Three posts hold the guardrail at one end of a crane trolley's deck. They stand on 8 mm foot plates at 0, 1,600 and 2,450 mm along the rail, whose handrail runs on 770 mm past the first post. The rails are 34 mm tubes that pass beside the posts, centred 1,210 and 790 mm above the deck. Design for 300 N per metre pushing sideways on the handrail, indoors in damp, dirty air. With three on each crane, 90 posts are made a year.

The first post is the worst placed, because the overhanging rail loads it as well. Moments about the second post give 300 × 2.37²/(2 × 1.6) = 527 N on it. At the foot, 1.2 m lower, that is 633 N m.

A 40 x 40 x 4 mm hollow section in S235 has about 5,500 mm³, so it sees 115 MPa, half its yield. I use the same section for all three posts, so they can't be mixed up.

Square tube suits the joint: the round rails lie against a flat face and are welded there without notching the post. The tube is 1,216 mm long, and a 3 mm lid brings the post to 1,219 mm. On its 8 mm plate the post then ends level with the top of the handrail, at 1,227 mm, and nothing sticks up to catch a sleeve. Two square saw cuts and the welded lid make the part.

Without the lid, the tube would be open at the top and shut at the foot, and damp and dirt would gather inside where the stress is highest. The lid is of the same steel, 36 mm square, which leaves 2 mm of the tube's edge all round for the weld. Its corners are rounded by 6 mm, to follow the tube's. The weld is ground smooth, and the foot is welded to its plate all round, so the post is sealed.

The two rails also leave 773 mm open above the deck, and a person can slide through; a guardrail may leave 500 mm at most. I therefore ask the rails' designer for a third 34 mm rail, 2,490 mm long and centred 400 mm above the deck. It must be welded to the three posts before anyone relies on them. It leaves 383 mm below it and 356 mm above. It can end at the first post, since the deck runs on only 130 mm past it. The posts need no change for it: it lies against the same flat faces as the other two.

The part in CadQuery (millimetres):

```python
"""Stanchion. It stands on z = 0, the top of its foot plate, 8 mm above the deck."""

import cadquery as cq

HANDRAIL = 40
FOOT_PLATE = (100, 100, 8)  # under each post
HOOP_D = 34
HOOP_WALL = 4
END_RAIL_H = (790, 1210)
width = HANDRAIL
height = HANDRAIL
wall = HOOP_WALL
lid = 3  # thickness; welded on top, it keeps damp and dirt out
length = END_RAIL_H[1] + HOOP_D / 2 - FOOT_PLATE[2] - lid  # of the tube

bore = (
    cq.Workplane("XY")
    .rect(width - 2 * wall, height - 2 * wall)
    .extrude(length)
    .edges("|Z")
    .fillet(wall)
)
tube = (
    cq.Workplane("XY")
    .rect(width, height)
    .extrude(length)
    .edges("|Z")
    .fillet(2 * wall)
    .cut(bore)
)
cap = (  # the lid, set in by half the wall for its weld
    cq.Workplane("XY")
    .workplane(offset=length)
    .rect(width - wall, height - wall)
    .extrude(lid)
    .edges("|Z")
    .fillet(1.5 * wall)
)

result = tube.union(cap)
```
